Two electronic units ride above the front casters of our warehouse robot, one each side. Both use the same footprint, so one carrier design should serve both: 4,000 a year.

Datum: the middle of a flat round seat, 104 mm across, on top of the caster's dome. It has two M5 threads, 40 mm inboard and 12 mm outboard of the middle. The caster's screws lie flush in it.

The unit's base is 100 mm from front to back and 120 mm across, centred 17 mm behind the datum and 14 mm inboard. Its M3 holes are on 90 x 104 mm, and it needs 6 mm of air beneath. The heavier unit weighs 0.55 kg.

Over one unit a lid comes down to 5.6 mm above the seat. Inside, it measures 110 mm front to back and 128 mm across, centred on the unit.

The unit is larger than its seat and sits off centre, so the tray has to reach about 20 mm past the seat's rear and inboard edges. The rear inboard standoff stands farthest out, 39 mm past the round edge. A quarter of 0.55 kg there is 1.35 N, or 53 Nmm, which bends even a 20 mm wide strip of the sheet to only 7 MPa, so the sheet carries the reach by itself. I bend up two walls, 12 mm high, which stiffen its front and rear edges across the robot.

It is laser cut and bent from 1.5 mm steel, then zinc plated. The floor is 116 mm long across the robot, and 104.5 mm lie between the walls, 2 mm more than the base on each side.

Four 4.2 mm holes on 90 x 104 take press-in standoffs, whose tops lie 8 mm above the seat. That leaves 6.5 mm of air over the tray's floor, and the unit is screwed down from above with no loose nuts.

Two 5.5 mm holes, 17 mm off the tray's middle, meet the seat's threads. Outside, the tray measures 107.5 mm, so the lid drops over its walls and sheds dirt past them.

The model, in CadQuery:

```python
"""Board tray. The origin is the middle of its underside, 17 mm behind the seat's middle and 14 mm inboard; -x is forward and z is up."""

import cadquery as cq

FRONT_CASTER = (-355, 138)
BOARD_AT = (-338, 124)
BOARD_SIZE = (100, 120)
BOARD_BOLTS = (90, 104)

TRAY_SCREWS = [(FRONT_CASTER[0] - BOARD_AT[0], y) for y in (-26, 26)]

t = 1.5
height = 12
width = BOARD_BOLTS[1] + 12
length = BOARD_SIZE[0] + 6 + t  # over the outsides of the walls

# The trough is bent with an inner radius of t
inside = (
    cq.Workplane("XY", origin=(0, 0, t))
    .box(length - 2 * t, width, height - t, centered=(True, True, False))
    .edges("|Y and <Z")
    .fillet(t)
)
tray = (
    cq.Workplane("XY")
    .box(length, width, height, centered=(True, True, False))
    .edges("|Y and <Z")
    .fillet(2 * t)
    .cut(inside)
)

floor = cq.Workplane("XY", origin=(0, 0, t))
result = (
    tray.copyWorkplane(floor)
    .rarray(*BOARD_BOLTS, 2, 2)
    .hole(4.2)  # standoffs
    .copyWorkplane(floor)
    .pushPoints(TRAY_SCREWS)
    .hole(5.5)  # screws
)
```
